We need the spring that pushes the right half of a robot vacuum's bumper forward again after a bump. Take the screw's axis on top of its boss as datum, with x to the right, y forward and z up. The boss takes a 2.9 mm screw; a 2 mm peg, 2 mm high, stands at x 7. The bumper carries an upright rib, 2 mm thick, whose rear edge waits at x 43 to 45, y 11 and reaches from below up to z 11. It comes straight back by 4 mm, and it can also shift by up to 3 mm to either side.

At rest the spring should press on the rib with 1 N or more, and at the end of the stroke with no more than 3 N. A post fills the room behind y 0 from x 35 to 47. The air is dusty and sometimes damp, and the robot bumps into things all day. Yearly number: 200,000.

A soft push over 4 mm in so little depth suits a long thin blade. It is stamped from 0.3 mm stainless 301 strip, which is hard enough as rolled and doesn't rust.

The foot lies flat on the boss, with a 3.2 mm hole for the screw and a 2.1 mm hole for the peg, which keeps the foot from turning. A bend of 1.6 mm inside radius stands the strip up, and an 8 mm high blade runs out past the rib. A knee sets the blade 8° forward as it sits. It is formed 9° further, so that fitting preloads it.

From its root to the rib it is 35 mm long, which gives 0.24 N/mm: about 1.2 N at rest. Pressed, the blade leans back by about 5°, so the rib bears with its inner edge, 33 mm from the root. There the blade gives 0.29 N/mm and is bent by 8.3 mm: about 2.4 N. The root then sees 2.4 × 33 / 0.12 = 660 MPa. The blade ends 4.9 mm past the rib's outer edge, so the rib stays on it when the bumper shifts outward by 3 mm. Shifted inward, the rib bears at 30 mm at the end of the stroke, where the blade gives 0.39 N/mm and is bent by 7.3 mm: about 2.8 N, only just below 3 N, and 2.8 × 30 / 0.12 = 700 MPa at the root. Strip that is 0.01 mm too thick would bring it past 3 N, so the force is to be measured on the first springs. A 1 mm radius eases the corner where the blade leaves its heel, since a crack would start there. Fatigue life is to be tested.

CAD program (build123d, mm):

```python
"""Right leaf spring, drawn as it sits. The origin is the robot's: the brief's datum lies at (39, 136.5, 32), and the axes run the same way."""

import math
from build123d import *

DRAFT = 0.6  # degrees, for moulded parts; this one is sheet metal and has none
CLEAR = 3.2
LEAF_SCREW = (39, 136.5)
LEAF_PEG = (46, 136.5)
LEAF_Z = 32
LEAF_Y = 143
LEAF_END = 88.5
LEAF_T = 0.3
LEAF_BEND = 1.6
LEAF_HIGH = 8
LEAF_KNEE = 53
LEAF_ANGLE = 8
LEAF_ROOT = 1


def polar(radius, angle, centre=(0, 0)):
    return centre[0] + radius * math.cos(math.radians(angle)), centre[1] + radius * math.sin(math.radians(angle))


def rect(x0, x1, y0, y1, radius=0):
    with BuildSketch() as outline:
        with Locations(((x0 + x1) / 2, (y0 + y1) / 2)):
            Rectangle(abs(x1 - x0), abs(y1 - y0))
        if radius:
            fillet(outline.vertices(), radius)
    return outline.sketch


def discs(diameter, *spots):
    with BuildSketch() as outline:
        with Locations(*spots or [(0, 0)]):
            Circle(diameter / 2)
    return outline.sketch


ALONG_X = Plane.YZ  # sketch x is y, sketch y is z


def prism(outline, start, end, lean=DRAFT, plane=Plane.XY):
    """The outline at start, drawn to end; its sides lean in on the way (out, if lean is negative)."""
    base, solids = plane.offset(start), []
    for face in outline.faces():
        with BuildPart() as body:
            extrude(base * face, amount=end - start, dir=plane.z_dir)
            if lean:
                sides = [f for f in body.faces() if abs(f.normal_at().dot(plane.z_dir)) < 0.01]
                draft(sides, base if end > start else base.reverse(), lean)
        solids += body.solids()
    return Part(solids)


def pad(outline, start, end, lean=DRAFT, plane=Plane.XY):
    add(prism(outline, start, end, lean, plane))


def cut(outline, start, end, lean=DRAFT, plane=Plane.XY):
    add(prism(outline, start, end, lean, plane), mode=Mode.SUBTRACT)


def inside_corners(part, *heights):
    """The edges along which two faces meet in a sharp inside corner; with heights, only those that lie level there."""
    owners, corners = {}, ShapeList()
    for face in part.faces():
        for edge in face.edges():
            owners.setdefault(edge, []).append(face)
    for edge, faces in owners.items():
        if not heights or any(all(abs((edge @ t).Z - z) < 0.01 for t in (0, 0.5, 1)) for z in heights):
            first, second = [face.normal_at(edge @ 0.5) for face in (faces[0], faces[-1])]
            if first.cross(second).dot(edge % 0.5) < -0.5:
                corners.append(edge)
    return corners


x0, face = LEAF_SCREW[0] - 4, LEAF_Y + LEAF_T
rise, top = LEAF_Z + LEAF_T + LEAF_BEND, LEAF_Z + 3 + LEAF_HIGH
knee = (LEAF_KNEE, face + 2 * LEAF_BEND)  # centre of the bend that sets the blade forward
end = (LEAF_END - LEAF_KNEE) / math.cos(math.radians(LEAF_ANGLE))
with BuildPart() as leaf:
    pad(rect(x0, LEAF_PEG[0] + 3, LEAF_SCREW[1] - 4, LEAF_Y - LEAF_BEND), LEAF_Z, LEAF_Z + LEAF_T, 0)
    cut(discs(CLEAR, LEAF_SCREW) + discs(2.1, LEAF_PEG), LEAF_Z, LEAF_Z + LEAF_T, 0)
    centre = (LEAF_Y - LEAF_BEND, rise)
    heel = (discs(2 * (LEAF_BEND + LEAF_T), centre) - discs(2 * LEAF_BEND, centre)) & rect(centre[0], face + 1, LEAF_Z - 1, rise)
    pad(heel + rect(LEAF_Y, face, rise, top - LEAF_HIGH), x0, LEAF_PEG[0] + 3, 0, ALONG_X)
    with BuildSketch() as blade:
        with BuildLine():
            inner, outer = [CenterArc(knee, r, 270, LEAF_ANGLE) for r in (2 * LEAF_BEND, 2 * LEAF_BEND + LEAF_T)]
            tips = [polar(end, LEAF_ANGLE, tuple(arc @ 1)[:2]) for arc in (inner, outer)]
            Polyline(inner @ 1, *tips, outer @ 1)
            Polyline(inner @ 0, (x0, face), (x0, LEAF_Y), outer @ 0)
        make_face()
    pad(blade.sketch, top - LEAF_HIGH, top, 0)
    fillet(inside_corners(leaf.part, top - LEAF_HIGH), LEAF_ROOT)  # where the blade leaves its heel

result = leaf.part
```
